Under the shoulder of a robot arm hangs a frameless 100 W motor, and this part holds its stator and the lower bearing of its rotor on one axis. Measured down from the joint face, where a cap with a 59.96 mm spigot 2 mm long enters, the stator (60 mm across) lies from 5 to 23 mm and the bearing (32 × 7 mm) from 27 to 34 mm, floating on a wave washer that needs 1 mm below it and presses with 43 N. Four M4 screws on a 37 mm radius clamp the joint; at the lower face, 37 mm down, a cover is held by three M3 screws on a 23 mm radius, a cable guide with a 27.7 mm spigot enters, and a 4 mm motor cable leaves. The motor's torque peaks at 1.2 N m, and 96 are needed a year.

Stator and bearing must share an axis, or the rotor runs off-centre in its gap. All bores therefore widen toward the joint face: 28, 32.01, 56 and 60.04 mm. The tool reaches every seat from one side in one chucking.

Aluminium 6061-T6 turns well and leads the motor's heat outward. The wall round the stator is 3 mm, ample for 1.2 N m. The stator rests on a 2 mm step at 23 mm, with 0.04 mm of play for adhesive.

The bearing's seat has 0.01 mm of play, so the washer can push the ring along it. A floor 2 mm thick carries the washer and takes the cable guide.

A flange 84 mm across and 6 mm thick has the four clamping holes. The thick ring round the bearing gives the M3 threads 10 mm of length, and a 7 mm hole lets the motor's cable out. The part stays bare: an anodic coat of 10 µm would narrow the bearing's seat by about 0.01 mm, which is all its play.

The part in build123d (millimetres):

```python
"""Motor housing. The joint face lies at z = -51 and looks up; the lower face lies at z = -88."""

import math
from collections import namedtuple
from functools import cache
from build123d import *

UP = (0, 0, 1)
DOWN = (0, 0, -1)
ON_BASE = (Align.CENTER, Align.CENTER, Align.MIN)
CUT = Mode.SUBTRACT
PITCH = {1.6: 0.35, 2: 0.4, 2.5: 0.45, 3: 0.5, 4: 0.7, 5: 0.8, 6: 1, 8: 1.25, 10: 1.5}
CLEAR = {1.6: 1.8, 2: 2.4, 2.5: 3, 3: 3.4, 4: 4.5, 5: 5.5, 6: 6.6, 8: 9}
SLIP = 0.01
LEAD_IN = 0.5
CUP_SCREW_R = 23
SHOULDER_BEARINGS = (-8, 18)
DRIVE_D = 84
DRIVE_BOLT_R = 37
MOTOR_Z, STATOR_Z, STATOR_D, ROTOR_BEARINGS = (-88, -51), (-74, -56), 60, (-85, -53)
SPRING_ROOM = 1
FUNNEL_SEAT = 28
MOTOR_WIRE_HOLE = (0, 23)
COUNTER_BEARINGS = (91, 101)
ELBOW_BEARINGS = (91, 108)
Drilled = namedtuple("Drilled", "at along d depth pitch blind countersink reamed flat", defaults=(0, False, 0, False, False))


def tapped(at, along, d, depth, blind=False, pitch=None):
    return Drilled(at, along, d, depth, pitch or PITCH[d], blind)


def on_circle(radius, count, start=0):
    turns = [math.radians(start + 360 * k / count) for k in range(count)]
    return [(radius * math.cos(turn), radius * math.sin(turn)) for turn in turns]


def facing(at, way):
    """A place whose z points along way."""
    return Plane(at, z_dir=way).location


def rod(d, at, way, length, mode=Mode.ADD):
    with Locations(facing(at, way)):
        Cylinder(d / 2, length, align=ON_BASE, mode=mode)


def drill(holes):
    for hole in holes:
        rod(hole.d, hole.at, hole.along, hole.depth, CUT)
        if hole.blind:
            rod(hole.d - hole.pitch, hole.at, hole.along, hole.depth + 3 * hole.pitch, CUT)
        if hole.reamed:
            rod(hole.d - 0.2, hole.at, hole.along, hole.depth + 0.5, CUT)
            with Locations(facing(hole.at, hole.along) * Pos(0, 0, hole.depth + 0.5)):
                Cone(hole.d / 2 - 0.1, 0.2, 0.25 * hole.d, align=ON_BASE, mode=CUT)
        if hole.countersink:
            with Locations(facing(hole.at, hole.along)):
                Cone(hole.countersink / 2, hole.d / 2, (hole.countersink - hole.d) / 2, align=ON_BASE, mode=CUT)


def contour(steps, inside=False, lead_in=LEAD_IN):
    """Radius and z along a row of turned steps (diameter, from, to), with every free edge chamfered."""
    sign, points = -1 if inside else 1, []
    for k, (d, start, end) in enumerate(steps):
        for z, way, neighbour in ((start, 1, steps[k - 1] if k else None), (end, -1, steps[k + 1] if k + 1 < len(steps) else None)):
            rise = sign * (d - neighbour[0]) / 2 if neighbour else 2 * lead_in
            c = min(lead_in, rise / 2)
            points += [(d / 2 - sign * c, z), (d / 2, z + way * c)][::way] if c > 0.1 else [(d / 2, z)]
    return points


def turned(outside, inside=None, lead_in=LEAD_IN):
    """The half section of a turned piece."""
    bore = contour(inside, True, lead_in) if inside else [(0, outside[0][1]), (0, outside[-1][2])]
    with BuildSketch(Plane.XZ) as section:
        Polygon(*contour(outside, False, lead_in), *bore[::-1], align=None)
    return section.sketch


low, high = SHOULDER_BEARINGS
low, high = ROTOR_BEARINGS
MOTOR_HOUSING = ([(STATOR_D + 6, MOTOR_Z[0], MOTOR_Z[1] - 6), (DRIVE_D, MOTOR_Z[1] - 6, MOTOR_Z[1])],
                 [(FUNNEL_SEAT, MOTOR_Z[0], low - SPRING_ROOM), (32 + SLIP, low - SPRING_ROOM, low + 7), (56, low + 7, STATOR_Z[0]), (STATOR_D + 0.04, STATOR_Z[0], MOTOR_Z[1])])
MOTOR_HOUSING_HOLES = [Drilled((x, y, MOTOR_Z[1]), DOWN, CLEAR[4], 6) for x, y in on_circle(DRIVE_BOLT_R, 4, 45)]
MOTOR_HOUSING_HOLES += [tapped((x, y, MOTOR_Z[0]), UP, 3, 10) for x, y in on_circle(CUP_SCREW_R, 3, -90)] + [Drilled((*MOTOR_WIRE_HOLE, MOTOR_Z[0]), UP, 7, 10)]


def turned_piece(steps, holes=(), lead_in=LEAD_IN):
    with BuildPart() as piece:
        revolve(turned(*steps, lead_in=lead_in), Axis.Z)
        drill(holes)
    return piece.part


@cache
def make_motor_housing():
    return turned_piece(MOTOR_HOUSING, MOTOR_HOUSING_HOLES)


low, high = COUNTER_BEARINGS
low, high = ELBOW_BEARINGS

result = make_motor_housing()
```
